- Closes and guards two diagonally opposite vertical corners of a gripper's drive box.
- Measured from the box's centre, the upright behind it has its front face at y 150 mm, with M5 threads at x 106 mm, 170 and 478 mm above the floor plate.
- The clear height between floor plate and lid is 520 mm.
- A flat front cover lies over this one and shares its screws.
- The side panel's outer face is at x 128 mm. A lamp on it reaches out to x 152 mm and should be sheltered from knocks.
- Fitters take it off with the box in place, often on a platform.
- 24 a year.

One bend does the whole job. A 2 mm mild steel sheet is laser-cut and folded into an angle with 66 mm legs, light enough to hold in one hand.

The front leg lies on the upright and runs from the corner at x 160 mm back to x 94 mm. That puts the two 5.5 mm holes 12 mm from its edge, under the front cover. The side leg stands at x 160 mm, 8 mm further out than the lamp, so a passing stack meets the steel first.

At 518 mm high it leaves 1 mm at floor and lid, and it lifts straight off once the front cover is off, since they share their screws. The bend has a 2 mm inside radius. It is painted after folding.

CAD program (CadQuery, mm):

```python
"""Corner cover. Its origin is the lower end of the outer corner: x 160, y 152 from the box's centre, 1 above the floor plate."""

import cadquery as cq

CLEAR = {5: 5.5, 6: 6.6, 8: 9, 10: 11, 12: 13.5, 16: 17.5, 20: 22}  # ISO 273
SHEET_T = 2
HEAD_Z = 1920
BOX_W = 320
FLOOR_Z = 1385
FLOOR_T = 15
BOX_Z = FLOOR_Z + FLOOR_T
BOX_H = HEAD_Z - BOX_Z
UPRIGHT_X = 106
COVER_H = BOX_H - 2
CORNER_LEG = 66
COVER_SCREW_ZS = (170, 478)


def folded_corner(leg, t):
    """Section of a sheet folded square at the origin, with an inside bend radius of t."""
    return (
        cq.Workplane("XY")
        .moveTo(0, -leg)
        .lineTo(0, -2 * t)
        .tangentArcPoint((-2 * t, 0), relative=False)
        .lineTo(-leg, 0)
        .lineTo(-leg, -t)
        .lineTo(-2 * t, -t)
        .tangentArcPoint((-t, -2 * t), relative=False)
        .lineTo(-t, -leg)
        .close()
    )


COVER_LOW = (BOX_H - COVER_H) / 2


def make_corner_cover():
    return (
        folded_corner(CORNER_LEG, SHEET_T)
        .extrude(COVER_H)
        .copyWorkplane(cq.Workplane("ZX"))
        .pushPoints([(z - COVER_LOW, UPRIGHT_X - BOX_W / 2) for z in COVER_SCREW_ZS])
        .hole(CLEAR[5])
    )


result = make_corner_cover()
```
